Background: a twin-cylinder two-stroke on a survey drone has one silencer on each cylinder. Each hangs from its exhaust port alone, and this part makes the connection.

- Port: 19 mm bore in a flat face of 70 x 30 mm, with two M5 threads 56 mm apart, one each side of the bore. A 1 mm copper gasket lies on it.
- Silencer neck: aluminium tube, 22 mm outside and 19 inside, square to the port face. It must be joined gas-tight and permanently.
- Silencer body: a cylinder 40 mm in diameter, lying across the line of the screws. Its underside is 10 mm above the gasket.
- The M5 cap screws, with heads 8.5 mm across and 5 high, must be reached from above with the silencer in place.
- Hot gas at 0.1 bar, constant vibration.
- Two for each engine, 200 a year.

The neck is an aluminium tube and must be permanently gas-tight, so it is welded, and the flange has to be a weldable aluminium too. A flat shape with three holes is laser-cut from 4 mm 6061-T6 plate and tumbled. It stays bare, because a coating would spoil the weld.

The outline is 72 x 32 mm with 10 mm corners, which is 1 mm more than the port face on each side. The bore is 22.2 mm, so the 22 mm neck enters the plate and can be welded there.

Two 5.5 mm holes match the M5 threads. At 28 mm from the centre, the screw heads begin 23.75 mm out, beyond the silencer's 20 mm radius, so a key reaches them straight from above. The 4 mm plate leaves 6 mm under the silencer. Between bore and screw hole 14 mm of metal remains, to press the gasket evenly.

The model, in build123d:

```python
"""Exhaust flange."""

from build123d import *

SIDES = (1, -1)  # left and right, or upper and lower
CLEAR = {2: 2.4, 3: 3.4, 4: 4.5, 5: 5.5, 6: 6.6}  # clearance holes, ISO 273 medium
EXHAUST_BOLTS = 56
EXHAUST_FLANGE = 4
PIPE = (22, 19)


def plate(sketch, thickness):
    """A flat piece about its middle plane."""
    with BuildPart() as part:
        extrude(sketch, thickness / 2, dir=(0, 0, 1), both=True)
    return part.part


def circles(diameter, points):
    with BuildSketch() as sketch:
        with Locations(*points):
            Circle(diameter / 2)
    return sketch.sketch


bore = PIPE[0] + 0.2
thickness = EXHAUST_FLANGE

with BuildSketch() as flange:
    RectangleRounded(EXHAUST_BOLTS + 16, 32, 10)
    Circle(bore / 2, mode=Mode.SUBTRACT)
    add(circles(CLEAR[5], [(s * EXHAUST_BOLTS / 2, 0) for s in SIDES]), mode=Mode.SUBTRACT)

result = plate(flange.sketch, thickness)
```
